Welding current has to leave a pedestal through its side wall on one conductor. Distances are from the wall's outer face.

- Current: 800 A, from two inside leads of 400 A each.
- Support: an insulating bush with a 30.2 mm bore, from 12 mm outside to 34 mm inside. A 6 mm cross pin, 26 mm inside, stops turning and sliding.
- Inside: two cable lugs with M12 holes, palms 32 mm wide and 5.5 mm thick, each under a 3 mm spring washer. They must be loosened one at a time, with a key from the rear of the pedestal.
- Outside: the lugs of two welders, clamped by one M12 bolt.
- Contacts must not be clamped through the insulation.
- Room: 60 mm outside, 200 mm inside.
- Needed: 40 a year.

A 30 mm round copper bar fits the bush and carries 800 A at 1.1 A/mm² in its full section. One piece, 218 mm long, avoids any joint inside the insulation. It is sawn to length, and only the contact faces are milled.

The outer end has flats on both sides, leaving an eye 18 mm thick with a 13.5 mm hole, so that the two lugs clamp metal to metal. Just behind the hole about 506 mm² remains, or 1.6 A/mm². The flats stop 2 mm short of the bush.

Inside, one flat 76 mm long faces the rear. Its two M12 threads are 40 mm apart, which leaves 8 mm between the palms, and each lug comes off by itself. The bar is 24 mm thick there, enough for 21.5 mm of an M12 × 30 screw. The 6 mm pin hole crosses the bar.

CAD program (build123d, mm):

```python
"""Return stud. One copper bar along x. Outside, an M12 bolt draws the two welders' lugs against the flats of its eye; inside, each lead's lug has a screw of its own. x = 0 is the bar's middle and the wall's outer face lies at x = -59; +x points into the pedestal, +z to its rear."""

from build123d import *

STUD_D = 30
STUD_OUT = 50
STUD_EYE = 35
STUD_IN, STUD_PALM, STUD_FLATS, LUG_SCREWS = 168, 18, (36, 76), (110, 150)  # inward from the wall's outside; the flats' lengths
STUD_PIN = (6, 40)
STUD_PIN_IN = 26
CLEAR = {4: 4.5, 5: 5.5, 6: 6.6, 8: 9, 10: 11, 12: 13.5, 16: 17.5}
DOWN = (Align.CENTER, Align.CENTER, Align.MAX)
STUD_L = STUD_OUT + STUD_IN
STUD_WALL = STUD_OUT - STUD_L / 2  # the wall's outside, from the stud's middle
LUG_HOLES = [(STUD_WALL + x, 0) for x in LUG_SCREWS]


def holes(points, diameter, top=0, depth=None, way=DOWN):
    """Holes along z: through, or from the face at top to a depth."""
    with Locations(*[(x, y, top) for x, y in points]):
        if depth:
            Cylinder(diameter / 2, depth, align=way, mode=Mode.SUBTRACT)
        else:
            Hole(diameter / 2)


outer, inner = STUD_FLATS
with BuildPart() as stud:
    Cylinder(STUD_D / 2, STUD_L, rotation=(0, 90, 0))
    for end, length, side in ((-1, outer, 1), (-1, outer, -1), (1, inner, 1)):
        with Locations((end * (STUD_L - length) / 2, 0, side * (STUD_PALM + STUD_D) / 2)):
            Box(length, STUD_D, STUD_D, mode=Mode.SUBTRACT)
    holes([(STUD_WALL - STUD_EYE, 0)], CLEAR[12])
    holes(LUG_HOLES, 12)
    with Locations((STUD_WALL + STUD_PIN_IN, 0, 0)):
        Cylinder(STUD_PIN[0] / 2, 2 * STUD_D, rotation=(90, 0, 0), mode=Mode.SUBTRACT)

result = stud.part
```
